One block, 1,500 a year, is guide and ball nut: it carries 35 kg inside a steel channel and takes 694 N from a screw. From the rail's foot, the 15 mm screw lies at z = 32 mm (3.175 mm balls, 16 mm circle, lead 10, right hand), and a 5 mm return tube enters from below at (8, 12.85) and (-8, -12.85) in plan, under a strap with M3 screws 30 mm apart; the walls, 62 mm apart, have tracks for 6.35 mm balls at x = ±30.25, z = 24, which return 11 mm inboard through end caps with 2.9 mm pegs at (±25, 40) and M3 screws at (±21, 32) and (±14.5, 19). The load takes four M6 threads on a 46 mm square, at most 55 mm up, a sensor flag two M2.5 threads 46 mm apart, and a rubber seal grips each flank above the rail's 30.5 mm top.

Balls roll in this block's tracks and nut groove, so it needs a hard skin and a tough core: 16MnCr5, milled from bar, carburised to 60 HRC and then ground on tracks, nut groove and pads. At 59 mm wide it clears each wall by 1.5 mm.

The nut groove occupies the middle 36 mm of the 74 mm length; outside that the bore opens from 17 to 20 mm. The 6.8 mm return bores run straight through and leave about 4 mm of steel behind the tracks. Over their last 4 mm the tracks flare, so a ball takes up its load gradually.

On top, four pads stand 1 mm above the deck, at 46 mm, and only they are ground. The notches between them hold the flag's threads. A pocket below takes the tube and strap, with its floor edge rounded by 0.5 mm against quench cracks. A slot 2.1 mm deep in each flank grips the seal.

The model, in FreeCAD:

```python
"""Carriage."""

import math
import FreeCAD as App
import Part
from FreeCAD import Vector

AXIS = 32  # screw above the rail's foot
PITCH = {2.5: 0.45, 3: 0.5, 4: 0.7, 5: 0.8, 6: 1}  # ISO coarse threads
BREAK = 0.3
COS_30 = math.cos(math.radians(30))
UP = Vector(0, 0, 1)
DOWN = Vector(0, 0, -1)
FORE = Vector(0, -1, 0)
AFT = Vector(0, 1, 0)
CONFORM = 0.52  # radius of a Gothic arch's flanks, in ball diameters
GUIDE_BALL = 6.35
TRACK_X, TRACK_Z = 30.25, 24
TURN_R, RETURN_D = 5.5, 6.8
RETURN_X = TRACK_X - 2 * TURN_R
EASE_D, EASE_END, EASE_L = 6.9, 6.3, 4  # the carriage's tracks flare at each end, so a ball takes up its load gently
LEAD = 10
NUT_BALL = 3.175
BALL_CIRCLE = 16
BODY_L, BODY_W, BODY_LOW, DECK, PAD_TOP = 74, 59, 15, 45, 46
BODY_CHAMFER, PAD_IN, PAD_CHAMFER = 3, 10, 0.5
WAIST, WAIST_FROM, WAIST_TO = 0.4, 29, 41  # sets off the datum edge under the pads
NOTCH_W, NOTCH_IN, NOTCH_Z, NOTCH_R, FLOOR_FILLET = 16.5, 8.5, 42.5, 3.5, 0.5
PAD_PITCH, PAD_DEPTH, FLAG_DEPTH = 46, 9, 4
PAD_HOLES = [(i * PAD_PITCH / 2, j * PAD_PITCH / 2, PAD_TOP) for i in (-1, 1) for j in (-1, 1)]
FLAG_HOLES = [(s * PAD_PITCH / 2, 0, NOTCH_Z) for s in (-1, 1)]
NUT_BORE, NUT_L, NUT_RELIEF, NUT_TURNS = 17, 36, 20, 2.5
BAY_W, BAY_L, BAY_Z, BAY_R = 35, 36, 19.5, 6  # recess for the return tube
TUBE_SEAT = 5.05
LEG_X, EXIT_Y, LEG_LEAD = BALL_CIRCLE / 2, NUT_TURNS * LEAD / 2, 0.35  # the tube's legs stand 0.35 past the ends of the loaded turns
LEG_Y = EXIT_Y + LEG_LEAD
LEGS = [(s * LEG_X, s * LEG_Y) for s in (-1, 1)]
FUNNEL_D = 4
CLAMP_PITCH = 30
CLAMP_DEPTH = 6.5
CLAMP_TURN = -math.atan2(LEG_X, LEG_Y)
CLAMP_HOLES = [(s * CLAMP_PITCH / 2 * math.cos(CLAMP_TURN), s * CLAMP_PITCH / 2 * math.sin(CLAMP_TURN), BAY_Z)
               for s in (-1, 1)]
CAP_SCREWS = [(s * x, z) for s in (-1, 1) for x, z in ((21, AXIS), (14.5, 19))]
CAP_DEPTH = 6.5
PEGS = [(s * 25, 40) for s in (-1, 1)]
PEG_HOLE = 3
PEG_L = 2.5
SEAL_Z = 31
SEAL_H = 3
SEAL_ROOT = 27
SEAL_ROOT_L = 68


def mirrored(half):
    return half + [(-x, z) for x, z in reversed(half)]


def at_y(places, y):
    return [(x, y, z) for x, z in places]


def placed(shape, position, angle=0):
    """A copy of the shape, turned about x and then moved."""
    placement = App.Placement(Vector(*position), App.Rotation(Vector(1, 0, 0), angle))
    return shape.transformed(placement.toMatrix())


def holes(body, places, along, d, depth):
    return body.cut([Part.makeCylinder(d / 2, depth, Vector(*p), along) for p in places])


def tapers(body, places, along, d, end, depth):
    return body.cut([Part.makeCone(d / 2, end / 2, depth, Vector(*p), along) for p in places])


def chamfered(body, places, along, d, depth, size=BREAK):
    body = holes(body, places, along, d, depth)
    return tapers(body, places, along, d + 2 * size, d, size)


def tapped(body, places, along, m, depth):
    body = chamfered(body, places, along, m, depth)
    return holes(body, places, along, m - PITCH[m], depth + 3 * PITCH[m])


def flank(ball):
    """A flank's radius, and how far its centre lies past the ball's, both ways."""
    return CONFORM * ball, (CONFORM - 0.5) * ball / 2**0.5


def arches(ball):
    """Two facing Gothic arches, whose four flanks touch the ball at 45 degrees."""
    radius, shift = flank(ball)
    tip = math.sqrt(radius**2 - shift**2) - shift
    touch = ball / 2 / 2**0.5
    arc = Part.Arc(Vector(tip, 0, 0), Vector(touch, touch, 0), Vector(0, tip, 0)).toShape()
    return Part.Wire([arc.rotated(Vector(0, 0, 0), UP, 90 * i) for i in range(4)])


def tracks():
    section = arches(GUIDE_BALL)
    return [Part.Face(placed(section, (s * TRACK_X, -BODY_L / 2, TRACK_Z), 90)).extrude(AFT * BODY_L) for s in (-1, 1)]


def groove_turn():
    """One turn of the ball groove about z, starting on +x."""
    helix = Part.makeHelix(LEAD, LEAD, BALL_CIRCLE / 2)
    rise = math.degrees(math.atan2(LEAD, math.pi * BALL_CIRCLE))
    section = placed(arches(NUT_BALL), (BALL_CIRCLE / 2, 0, 0), rise - 90)
    return Part.Wire(helix).makePipeShell([section], True, True)


def on_axis(shape, y):
    """Lays a round piece's z along +y on the screw's axis."""
    return placed(shape, (0, y, AXIS), -90)


def recess(width, length, radius):
    """A pocket that opens toward +z, its floor rounded for the quench."""
    depth = BAY_Z - BODY_LOW
    pocket = Part.makeBox(width, length, depth, Vector(-width / 2, -length / 2, 0))
    pocket = pocket.makeFillet(radius, [e for e in pocket.Edges if abs(e.CenterOfMass.z - depth / 2) < 1e-4])
    return pocket.makeFillet(FLOOR_FILLET, [e for e in pocket.Edges if e.CenterOfMass.z < 1e-4])


def seal_root():
    y, r = SEAL_ROOT_L / 2, SEAL_H / 2
    low, mid, high = SEAL_Z, SEAL_Z + r, SEAL_Z + SEAL_H
    a, b = Vector(SEAL_ROOT, r - y, low), Vector(SEAL_ROOT, y - r, low)
    c, d = Vector(SEAL_ROOT, y - r, high), Vector(SEAL_ROOT, r - y, high)
    slot = Part.Wire([
        Part.LineSegment(a, b).toShape(),
        Part.Arc(b, Vector(SEAL_ROOT, y, mid), c).toShape(),
        Part.LineSegment(c, d).toShape(),
        Part.Arc(d, Vector(SEAL_ROOT, -y, mid), a).toShape(),
    ])
    root = Part.Face(slot).extrude(Vector(BODY_W / 2 - SEAL_ROOT, 0, 0))
    return root.makeFillet(FLOOR_FILLET, [e for e in root.Edges if e.CenterOfMass.x < SEAL_ROOT + 1e-4])


half = BODY_W / 2
outline = mirrored([(half - BODY_CHAMFER, BODY_LOW), (half, BODY_LOW + BODY_CHAMFER),
                    (half, WAIST_FROM), (half - WAIST, WAIST_FROM), (half - WAIST, WAIST_TO), (half, WAIST_TO),
                    (half, PAD_TOP - PAD_CHAMFER), (half - PAD_CHAMFER, PAD_TOP), (PAD_IN, PAD_TOP), (PAD_IN, DECK)])
points = [Vector(*p) for p in at_y(outline, -BODY_L / 2)]
carriage = Part.Face(Part.makePolygon(points + points[:1])).extrude(AFT * BODY_L)
carriage = carriage.cut(tracks())
carriage = holes(carriage, [(0, -BODY_L / 2, AXIS)], AFT, NUT_BORE, BODY_L)
carriage = holes(carriage, [(x, -BODY_L / 2, TRACK_Z) for x in (-RETURN_X, RETURN_X)], AFT, RETURN_D, BODY_L)

for s, inward in ((-1, AFT), (1, FORE)):
    end = s * BODY_L / 2
    carriage = holes(carriage, [(0, end, AXIS)], inward, NUT_RELIEF, (BODY_L - NUT_L) / 2)
    carriage = tapers(carriage, [(x, end, TRACK_Z) for x in (-RETURN_X, RETURN_X)], inward,
                      RETURN_D + 2 * BREAK, RETURN_D, BREAK)
    carriage = holes(carriage, at_y(PEGS, end), inward, PEG_HOLE, PEG_L + 0.5)
    carriage = tapped(carriage, at_y(CAP_SCREWS, end), inward, 3, CAP_DEPTH)

ease = Part.makeCone(EASE_D / 2, EASE_END / 2, EASE_L, Vector(TRACK_X, -BODY_L / 2, TRACK_Z), AFT)
eases = [ease, ease.mirror(Vector(0, 0, 0), Vector(1, 0, 0))]
carriage = carriage.cut(eases + [e.mirror(Vector(0, 0, 0), AFT) for e in eases])

turn = groove_turn()
carriage = carriage.cut([on_axis(turn, EXIT_Y + i * LEAD) for i in range(-4, 1)])

root = seal_root()
carriage = carriage.cut([root, root.rotated(Vector(0, 0, 0), UP, 180)])

notch = recess(half, NOTCH_W, NOTCH_R)
carriage = carriage.cut([placed(notch, (s * (NOTCH_IN + half / 2), 0, NOTCH_Z)) for s in (-1, 1)])
carriage = carriage.cut(placed(recess(BAY_W, BAY_L, BAY_R), (0, 0, BAY_Z), 180))

carriage = chamfered(carriage, [(*leg, BAY_Z) for leg in LEGS], UP, TUBE_SEAT, AXIS - BAY_Z)
carriage = tapers(carriage, [(*leg, AXIS) for leg in LEGS], UP, FUNNEL_D, 0, FUNNEL_D * COS_30)
carriage = tapped(carriage, CLAMP_HOLES, UP, 3, CLAMP_DEPTH)
carriage = tapped(carriage, PAD_HOLES, DOWN, 6, PAD_DEPTH)
carriage = tapped(carriage, FLAG_HOLES, DOWN, 2.5, FLAG_DEPTH)

result = carriage
Part.show(result)
```
